Under the belly of a pool robot sit two rollers and a strip brush. One part must keep all three in, and come off for cleaning with a screwdriver.

Datum: the centre of the base's underside, z up, y across the robot. The underside is flat and 28 mm above the pool floor. The rollers are 40 mm across and 20 wide, at y ±87. Their 4 × 36 mm pins lie along y at z 2, in slots that are open below; the slots' roofs take the rollers' upward load. The brush has a back 6 × 6 × 116 mm along y, and its 3 mm row of bristles must reach the floor. Screw pilots for 2.9 mm screws are at x ±16, y ±60. Rubber drain strips begin at x ±30.

What remains for this part is a few newtons of brush drag. Chlorinated water; 20,000 a year.

Since the rollers push up into the base, this part only has to stop things falling out. A plate 2.5 mm thick does that, moulded in ABS and flat on one side, so that it parts at its back.

It measures 220 × 56 mm, which covers the outer ends of both pins and stays 2 mm clear of the drain strips. The pins' undersides lie level with the base, so the plate itself closes their slots. Each roller comes through a 44 × 22 mm window, and its pin still rests on about 7 mm of plate at each end.

The brush needs more depth. A box under the middle drops to 8 mm below the base, with a channel for the back and a 3.6 mm slot for the bristles. The channel widens upward by 1° a side, so the brush drops in and the base clamps it. Four 3.3 mm holes take the screws.

The part in CadQuery (millimetres):

```python
"""Carrier."""

import math
import cadquery as cq

WALL = 2.5
SCREW_HOLE = 3.3
ROLLER_D = 40
ROLLER_Y = 87
ROLLER_W = 20
CARRIER_L, CARRIER_W = 220, 56
CARRIER_SCREWS = [(x, y) for x in (-16, 16) for y in (-60, 60)]
BRUSH_L = 116
BRUSH_BACK = 6
BRUSH_T = 3


def level(z):
    return cq.Workplane("XY", origin=(0, 0, z))


def make_carrier():
    """Keeps the roller pins and the brush in the base; z = 0 lies against the base's underside"""
    plate = level(0).rect(CARRIER_W, CARRIER_L).extrude(-WALL).edges("|Z").fillet(8)

    holder_outline = cq.Sketch().rect(BRUSH_BACK + 5, BRUSH_L + 5).vertices().fillet(2)
    holder = level(-WALL).placeSketch(holder_outline).extrude(-BRUSH_BACK + 0.5, taper=1)

    widening = 2 * BRUSH_BACK * math.tan(math.radians(1))
    brush_back = (
        level(-BRUSH_BACK)
        .rect(BRUSH_BACK + 0.2, BRUSH_L + 0.4)
        .workplane(offset=BRUSH_BACK)
        .rect(BRUSH_BACK + 0.2 + widening, BRUSH_L + 0.4 + widening)
        .loft(ruled=True)
    )
    brush_slot = level(0).rect(BRUSH_T + 0.6, BRUSH_L - 1).extrude(-10)
    rollers = (
        level(0)
        .pushPoints([(0, -ROLLER_Y), (0, ROLLER_Y)])
        .rect(ROLLER_D + 4, ROLLER_W + 2)
        .extrude(-WALL)
        .edges("|Z")
        .fillet(2)
    )
    screws = level(0).pushPoints(CARRIER_SCREWS).circle(SCREW_HOLE / 2).extrude(-WALL)

    return plate.union(holder).cut(brush_back).cut(brush_slot).cut(rollers).cut(screws)


result = make_carrier()
```
